- Job: closes the top of a robot arm's base and carries the upper bearing of its upright waist shaft.
- Datum: waist axis at the deck's top face; x across, y to the rear.
- Side walls: inner faces at x = ±52 mm. Their 4.5 mm holes lie at y = -36, 28 and 92, 4 mm below the top face.
- Bearing: a flanged bronze bush, 19.05 mm nominal outside and sold 0.03 mm oversize for its press. Its body reaches 6.35 mm down, and its 25.4 mm flange rests on the top face.
- Stop pin: hardened, 4 by 10 mm, at x = 38.3, y = -42.6, standing 3 mm proud. A like pin under the body's floor, which turns 3.7 mm above the deck, meets it 176° either way from the front.
- Loads: 75 N down and 150 N sideways at the bush; 200 N sideways on the pin.
- Room: y = -50 to 106, so that the bench bolts stay within reach.
- Indoors, 300 a year.

The deck is a flat plate with accurate holes, so I laser-cut it from 6061 and drill, ream and tap it in a jig. It measures 104 by 152 mm: the width fits between the walls, and the length stays inside the bolts' room.

Thickness follows from the edges. Three M4 threads go 8 mm into each long edge at mid-thickness, and in 8 mm plate they keep 2 mm of metal on either side. The same 8 mm supports the bush over the full 6.35 mm of its body and leaves 7 mm of the stop pin in the plate.

The bush hole is reamed to 19.05 mm for a press fit. The pin's hole is reamed to 3.97 mm, so the pin is held by its own press and needs no screw. At 200 N the pin's shear stress is only 200 / 12.6 = 16 MPa. Bending counts for more: pushed at its tip, 3 mm up, the pin sees 200 × 3 / 6.28 = 95 MPa, which is still little for hardened steel.

CAD program (CadQuery, mm):

```python
"""Base deck. Its underside lies on z = 0, so the brief's datum, the top face, is at z = 8."""

import math
import cadquery as cq

WAIST_SWING = 176  # each way from the base's front to the stop
INCH = 25.4
DECK_T = 8
WALL_T = 6
TIGHT = 0.03  # of a pin, a rod or a bush in its hole
EDGE = 0.3
LEAD_IN = 0.4
PITCH = {2: 0.4, 3: 0.5, 4: 0.7, 5: 0.8}
WAIST_BUSH_OUTSIDE = INCH * 3 / 4  # stock inch size
BASE_W, BASE_FRONT, BASE_REAR = 116, -48, 104
BASE_IN = BASE_W / 2 - WALL_T
BASE_SCREWS = (-36, 28, 92)
STOP_ANGLE = 42  # of the deck's pin, from the base's front
LOAD_PIN_D = 4


def polar(r, angle):
    return r * math.cos(math.radians(angle)), r * math.sin(math.radians(angle))


WAIST_STOP = LOAD_PIN_D / 2 / math.cos(math.radians(WAIST_SWING / 2))  # the radius at which the two pins meet at the swing's ends
DECK_STOP_AT = polar(WAIST_STOP, STOP_ANGLE - 90)


def tap_drill(d, depth):
    """Diameter and full depth of the hole under a thread."""
    return d - PITCH[d], depth + 3 * PITCH[d]


def edge_tap(d, depth):
    """Cutter for a blind thread that runs along +x from the origin."""
    core, drilled = tap_drill(d, depth)
    return (
        cq.Workplane("XY")
        .polyline([
            (0, 0),
            (0, d / 2),
            (depth, d / 2),
            (depth, core / 2),
            (drilled, core / 2),
            (drilled + 0.3 * core, 0),
        ])
        .close()
        .revolve(360, (0, 0, 0), (1, 0, 0))
    )


piece = (
    cq.Workplane("XY")
    .box(2 * BASE_IN, BASE_REAR - BASE_FRONT, DECK_T, centered=False)
    .translate((-BASE_IN, BASE_FRONT, 0))
    .faces(">Z")
    .workplane(origin=(0, 0, DECK_T))
    .cskHole(WAIST_BUSH_OUTSIDE, WAIST_BUSH_OUTSIDE + 2 * LEAD_IN, 90)
    .faces(">Z")
    .workplane(origin=(0, 0, DECK_T))
    .pushPoints([DECK_STOP_AT])
    .cskHole(LOAD_PIN_D - TIGHT, LOAD_PIN_D + 2 * EDGE, 90)
)

# Blind threads in both edges
for y in BASE_SCREWS:
    tap = edge_tap(4, 8).translate((-BASE_IN, y, DECK_T / 2))
    piece = piece.cut(tap).cut(tap.mirror("YZ"))

result = piece
```
